This cover closes one side of a small satellite, carries the overhanging edges of two solar panels and rests in a bench stand on its lower end; 12 are needed a year. From the centre of the frame's flat side wall, the wall has M2.5 threads 31 mm up and down, both 6 mm to the same side of the mid-plane, the panels (1.6 mm thick) lie on planes 10 mm either side of the mid-plane, and their M2 screws come in 3.5 mm out and 37 mm up and down. The panels are notched from 7.4 mm outwards over 67.2 mm of height, the rails begin 41.5 mm up and down, the dispenser leaves 10 mm outwards, and an 80 x 19.4 mm film goes on the outside; the battery sits on this side, so weight here pulls the centre of mass the wrong way, and launch gives 50 g.

The cover has to hold six screws' worth of interfaces with as little metal as possible. I mill it from aluminium 6061 as a C: two solid end blocks, 14.3 mm long, joined by a 1.5 mm outer wall. The 54 mm pocket between them removes 6.8 x 54 x 20 mm, about 20 g. Its corners have a 3.2 mm radius, so an ordinary cutter can make it from the side.

The end blocks take the panel threads, 7.5 mm deep from each face, and the two frame screws. Those heads sit in counterbores on a 3 mm seat, well below the film.

The cover stands 8.3 mm out, inside the 10 mm allowed. Along the middle 66 mm, a lip 0.8 mm thick fills the panels' notches and ends flush with their outer faces. White paint finishes it.

The part in CadQuery (millimetres):

```python
"""Left cover."""

import cadquery as cq

BOARD_T = 1.6
M2 = 2
M25_CLEAR = 2.7
M25_BORE = 5.2
SECTION = 100
RAIL = 8.5
HALF = SECTION / 2
CLEAR_OF_RAIL = HALF - RAIL - 0.2
FACE_Y = 10  # the panels' seats
COVER_W, COVER_WALL, COVER_LIP, COVER_LIP_L, COVER_ROOM, COVER_R = 8.3, 1.5, 0.8, 66, 54, 3.2
COVER_SCREW_X, COVER_SCREW_Z, COVER_HOLE_DEEP = 53.5, 37, 7.5
COVER_FIXINGS, COVER_SEAT = [(6, 31), (6, -31)], 3  # y, z of the screws into the frame
PANEL_Y = FACE_Y + BOARD_T

inside, end = COVER_W - COVER_WALL, COVER_ROOM / 2
corners = [
    (0, -CLEAR_OF_RAIL), (COVER_W, -CLEAR_OF_RAIL), (COVER_W, CLEAR_OF_RAIL), (0, CLEAR_OF_RAIL),
    (0, end), (inside, end), (inside, -end), (0, -end),
]
cover = (
    cq.Workplane("XZ")
    .polyline(corners)
    .close()
    .extrude(FACE_Y, both=True)
    .edges("|Y and (<X or >X)")
    .fillet(0.3)
    .edges("|Y")
    .edges(cq.selectors.BoxSelector((1, -FACE_Y, -end - 1), (inside + 1, FACE_Y, end + 1)))
    .fillet(COVER_R)
)

lip = cq.Workplane(origin=(COVER_W - COVER_LIP, 0, 0)).box(
    COVER_LIP, 2 * PANEL_Y, COVER_LIP_L, centered=(False, True, True)
)
cover = cover.union(lip)

for s in (1, -1):
    seat = cq.Plane(origin=(COVER_SCREW_X - HALF, s * FACE_Y, 0), xDir=(1, 0, 0), normal=(0, s, 0))
    holes = cq.Workplane(seat).rarray(1, 2 * COVER_SCREW_Z, 1, 2).circle(M2 / 2).extrude(-COVER_HOLE_DEEP)
    cover = cover.cut(holes)

cover = (
    cover.copyWorkplane(cq.Workplane("YZ", origin=(COVER_W, 0, 0)))
    .pushPoints(COVER_FIXINGS)
    .cboreHole(M25_CLEAR, M25_BORE, COVER_W - COVER_SEAT)
)

result = cover
```
